Design the closure for a drone's slide-in battery pack. Positions are from the middle of the case's front edge, y toward the rear; heights are from the case's rim.

- The case's outline is 37.4 wide up to y 74, with its front corners cut back 0.8 over 2 mm, then narrows from 31.4 to 28.8 at its end, y 96. Its side walls are 1.0 thick and its end wall 1.2.
- Four 1.7 x 6 mm screws, heads 3.2 x 1.4, go down into the case. At (±13.5, 6) they enter bosses, at (±9, 79) a charging board that must be clamped; both faces lie at −3.4.
- The cell's top is at −1.1, with thin leads above it.
- The battery's socket, at x −6.6 to −1.4 and y 1.4 to 8.4, reaches −0.1, and only the lid keeps it in its pocket. The charging socket, 8.9 wide, stands in the middle of the rear end and reaches −0.2.
- A charging lamp on the board, at (8.5, 89), must be visible.
- The bay's roof is 1.4 above the rim, with ramps down to 1.1 that the front edge meets as the pack slides in. Nothing may catch.
- One per pack: 100,000 a year.

Only 1.1 mm is free above the rim at the ramps, so the lid is a flat ABS plate 1.0 thick and everything else goes downward. Moulded ABS matches the case's shrinkage and stands the slide in and out.

Screw heads on top would catch the bay's roof. Each sits in a well, 3.7 wide, whose floor is 2.2 below the rim, so the head ends 1.8 under the lid's surface. The cups round the wells, 5.9 across, reach down 3.4. The front pair lands on the case's bosses, and the rear pair presses the charging board onto its seats, which saves that board its own screws.

Short lips drop inside the case's walls with 0.1 of play: one on each side, from y 12 to 19, and two at the rear, either side of the charging socket. They hold the thin walls against a squeeze only there. Behind y 19 the side walls can still bend in toward the cell; side lips run on to y 70 would hold them too, and clear the cell and its leads. The front edge is bevelled, 0.5 over 1 mm, to slip under the ramps. A 2 mm hole shows the lamp.

CAD program (build123d, mm):

```python
"""Battery lid, drawn in its place in the drone: the case's front edge is at y -29 and its rim at z 28.8."""

import math
from build123d import *

WALL = 1.2
THIN = 1.0
CORE_DRAFT = 0.75  # cups and wells
CLEAR = 1.9
HEAD_BORE = 3.7
CUP_D = HEAD_BORE + 2.2
PACK_X, PACK_FRONT, PACK_WAIST, PACK_END = 18.7, -29, 45, 67
PACK_RIM = 28.8
PACK_TOP = PACK_RIM + THIN
GRIP_X = (15.7, 14.4)  # half widths of the narrowed rear, at its start and its end
LEAD_IN = 1
LID_SCREWS, LID_REST = ((13.5, -23), (9, 50)), 25.4  # the rear pair also clamps the charge board
CHARGE_LAMP = (8.5, 60)


def tan(degrees):
    return math.tan(math.radians(degrees))


def both(*points):
    """Points of the right side with their mirror images."""
    return [(side * x, y) for x, y in points for side in (1, -1)]


def whole(half):
    """A right half, nose first, closed into an outline."""
    return [*half, *((-x, y) for x, y in reversed(half))]


def rectangle(x0, x1, y0, y1):
    return [(x0, y0), (x1, y0), (x1, y1), (x0, y1)]


def outline(points, z, inset=0.0):
    """A counter-clockwise polygon at height z, each side moved inward by inset."""
    corners = [Vector(*p, z) for p in points]
    normals = [Vector(0, 0, 1).cross((b - a).normalized()) for a, b in zip(corners, corners[1:] + corners[:1])]
    return Wire.make_polygon([c + (m + n) * (inset / (1 + m.dot(n))) for c, m, n in zip(corners, normals[-1:] + normals, normals)])


def skin(wires):
    return Solid.make_loft(wires, ruled=True)


def block(points, z0, z1, draft=CORE_DRAFT, inset=0.0):
    """A prism with this outline at z0 that narrows toward z1; a negative draft widens it."""
    return skin([outline(points, z0, inset), outline(points, z1, inset + abs(z1 - z0) * tan(draft))])


def post(d, z0, z1, draft=CORE_DRAFT):
    """A round post of diameter d at z0 that narrows toward z1; a negative draft widens it."""
    base = Plane((0, 0, z0), x_dir=(1, 0, 0), z_dir=(0, 0, 1 if z1 > z0 else -1))
    if not draft:
        return Solid.make_cylinder(d / 2, abs(z1 - z0), base)
    return Solid.make_cone(d / 2, d / 2 - abs(z1 - z0) * tan(draft), abs(z1 - z0), base)


def pack_plan():
    return whole(((PACK_X - 0.8, PACK_FRONT), (PACK_X, PACK_FRONT + 2), (PACK_X, PACK_WAIST), (GRIP_X[0], PACK_WAIST), (GRIP_X[1], PACK_END)))


def lid_wells():
    """What is sunk into the lid for its screws' heads."""
    return [Pos(x, y, 0) * post(HEAD_BORE, LID_REST + WALL, PACK_TOP, -CORE_DRAFT) for x, y in both(*LID_SCREWS)]


with BuildPart() as lid:
    add(block(pack_plan(), PACK_RIM, PACK_TOP, 3))
    split(bisect_by=Plane((0, PACK_FRONT + LEAD_IN, PACK_TOP), z_dir=(0, 0.5, -1)))
    for x0, x1, y0, y1 in ((PACK_X - 2 * THIN - 0.1, PACK_X - THIN - 0.1, PACK_FRONT + 12, PACK_FRONT + 19),
                           (6, GRIP_X[1] - 2, PACK_END - WALL - THIN - 0.1, PACK_END - WALL - 0.1)):
        lip = block(rectangle(x0, x1, y0, y1), PACK_RIM, PACK_RIM - THIN, 2)
        add([lip, lip.mirror(Plane.YZ)])
    with Locations(*both(*LID_SCREWS)):
        add(post(CUP_D, PACK_RIM, LID_REST))
        add(post(CLEAR, LID_REST, PACK_TOP, 0), mode=Mode.SUBTRACT)
    add(lid_wells(), mode=Mode.SUBTRACT)
    with Locations(CHARGE_LAMP):
        add(post(2, PACK_RIM, PACK_TOP, 0), mode=Mode.SUBTRACT)

result = lid.part
```
